- For a robot's wrist joint, which turns 90° either way: a hollow link from the joint's output back to its encoder, with a motor lead running inside.
- Measure along the axis from the output face, positive toward the hand.
- A disc with a 14.05 mm bore holds one end, from -5 to +4 mm.
- A hub with a 14.05 mm bore holds the other, from -108.2 to -121.2 mm.
- A motor shaft with a 15.5 mm bore spins round it at up to 5,400 rpm; a magnet ring near -102 mm narrows this to 15 mm.
- The lead inside is 5 mm across.
- It transmits angle only, against slight bearing drag.
- Dry indoor use; 10 pieces a year.

Only the outside is critical here. At 14 mm it fits both end bores with 0.05 mm of play, and it clears the spinning magnet ring by 0.5 mm all round.

Inside there is plenty of room. A 5 mm lead in an 11 mm bore has 3 mm on every side, enough to twist through 90° without rubbing hard. So the wall can be 1.5 mm, and ordinary 6061-T6 tube of 14 × 1.5 mm serves. Drawn tube can come about 0.1 mm over size, though, and then won't enter the 14.05 mm bores. So I measure it, and where it is over 14.00 mm I polish the last 15 mm of each end down to that. A wall that thick is easy to clamp and saw without crushing, and the piece weighs only about 20 g.

I saw it to 125.2 mm, so that its ends lie flush with disc and hub. Left square from the saw, the bore's edges would chafe the lead as it twists, so I round both by 0.5 mm. With no torque beyond a bearing's drag, it needs no key, flat or step.

The model, in build123d:

```python
"""Cable tube 17. The joint's output face lies on z = 20, and +z points to the hand."""

from dataclasses import dataclass
from build123d import *

LEAD_IN = 0.6


def outline(points, mode=Mode.ADD):
    area = sum(a[0] * b[1] - b[0] * a[1] for a, b in zip(points, [*points[1:], points[0]]))
    Polygon(*(points if area > 0 else points[::-1]), align=None, mode=mode)


def corners(sketch, inside):
    """The inside or the outside corners of a sketch's outline."""
    face, found = sketch.face(), []
    for vertex in face.vertices():
        point, near = Vector(vertex), []
        for edge in face.edges():
            near += [edge.position_at(abs(end - 0.3 / edge.length)) for end in (0, 1) if (edge.position_at(end) - point).length < 1e-4]
        middle = sum(near, Vector()) / len(near)
        if len(near) == 2 and (middle - point).length > 0.01 and not edge_is_seam(face, point) and face.is_inside(middle) != inside:
            found.append(vertex)
    return found


def edge_is_seam(face, point):
    return any(edge.is_closed and (edge.position_at(0) - point).length < 1e-4 for edge in face.edges())


def turned(points, lead_in=LEAD_IN):
    """The half section (radius, z) of a turned piece, with a lead-in on each square outside corner."""
    with BuildSketch(Plane.XZ) as section:
        outline(points)
        if lead_in:
            chamfer([v for v in corners(section, False) if v.X > 0], lead_in)
    return section.sketch


def sleeve(inner, outer, z0, z1):
    return [(inner / 2, z0), (outer / 2, z0), (outer / 2, z1), (inner / 2, z1)]


@dataclass(frozen=True)
class Wave:
    """A joint on a hollow strain wave unit. The flange seats on z = 0, the output looks up, the motor hangs below."""

    size: int
    ratio: int
    rated: int
    peak: int
    at_joint: tuple  # rated and peak N m that motor and reducer give together
    grams: tuple  # case, output, input
    flange: float
    flange_thick: float
    flange_circle: float
    flange_screws: tuple  # size and number
    body: float
    depth: float
    out_z: float
    output: float
    output_circle: float
    output_screws: tuple
    shaft: float
    hollow: float
    hub: float
    hub_circle: float
    hub_screw: int
    low: float  # the input's end
    stator: float
    stack: float
    stator_bore: float
    rotor_bore: float
    winding: float
    motor_rating: str
    motor_grams: tuple
    wall: float  # of the link, between reducer and motor housing
    housing: tuple  # outside of the motor housing: diameters, and where each ends
    brake: tuple  # diameter, length, N m

    @property
    def collar(self):
        return self.shaft + 5

    @property
    def stack_z(self):
        return self.low - 2 - self.stack

    @property
    def brake_z(self):
        return self.stack_z - self.winding - 6.5

    @property
    def ring_z(self):
        """The face of the motor's magnet ring; the output's ring faces the other side of the board."""
        return self.brake_z - self.brake[1] - 1 - MOTOR_HUB

    @property
    def board_z(self):
        return self.ring_z - RING_GAP - BOARD

    @property
    def end(self):
        return self.board_z - CAP

    @property
    def case(self):
        return self.stator + 14


BOARD = 1.6
W45 = Wave(45, 160, 402, 882, (400, 880), (5870, 2000, 590), 195, 16, 180, (6, 12), 160, 44, 32, 134, 100, (8, 8), 62, 52, 70, 61, 4, -52,
           115, 25, 87, 72, 6.5, "4.3 N m, 1900 rpm, 15 A", (920, 340), 40, ((195, -54),), (84, 18, 4))
W32 = Wave(32, 160, 178, 484, (175, 480), (2530, 900, 270), 147, 11, 132, (5, 8), 115, 32.5, 25, 97, 72, (5, 16), 44, 36, 54, 45, 4, -39.5,
           85, 13, 65, 54, 5.5, "1.4 N m, 3600 rpm, 9 A", (330, 98), 10, ((147, -19), (120, -36)), (72, 14, 2.2))
W25 = Wave(25, 160, 87, 229, (85, 225), (1500, 420, 130), 115, 9, 102, (4, 8), 90, 27.5, 21, 76, 57, (4, 12), 35, 29, 42, 35.5, 3, -33.5,
           70, 10, 53, 43, 5, "0.75 N m, 5200 rpm, 7 A", (190, 55), 0, ((126, -76),), (52, 14, 1.2))
W17 = Wave(17, 100, 24, 54, (24, 54), (720, 200, 80), 84, 7, 74, (3, 6), 64, 28.5, 20, 54, 40, (3, 8), 24, 19, 33, 27, 3, -35.5,
           60, 10, 43, 33, 5, "0.5 N m, 5400 rpm, 5 A", (135, 44), 10, ((84, -35),), (52, 14, 1.2))
TUBE, FEED_TUBE = (14, 11), (14, 13)  # the second is of stainless steel, and leaves an arm's feed room to twist
FEED_WAVES = (W45, W25)
SENSOR_HEIGHT = 0.9
RING_GAP = SENSOR_HEIGHT + 0.4  # from the board to a ring
MOTOR_HUB = 8.5
OUTPUT_HUB = 14.5
CAP = 10
BORE_ROUND = 0.5  # at both ends of the bore, so that the lead doesn't chafe as it twists
w = W17

with BuildPart() as tube:
    revolve(turned(sleeve((FEED_TUBE if w in FEED_WAVES else TUBE)[1], TUBE[0], w.board_z - RING_GAP - OUTPUT_HUB, w.out_z + (1.5 if w is W32 else 4)), 0), Axis.Z)
    fillet(tube.edges().filter_by(GeomType.CIRCLE).group_by(SortBy.RADIUS)[0], BORE_ROUND)

result = tube.part
```
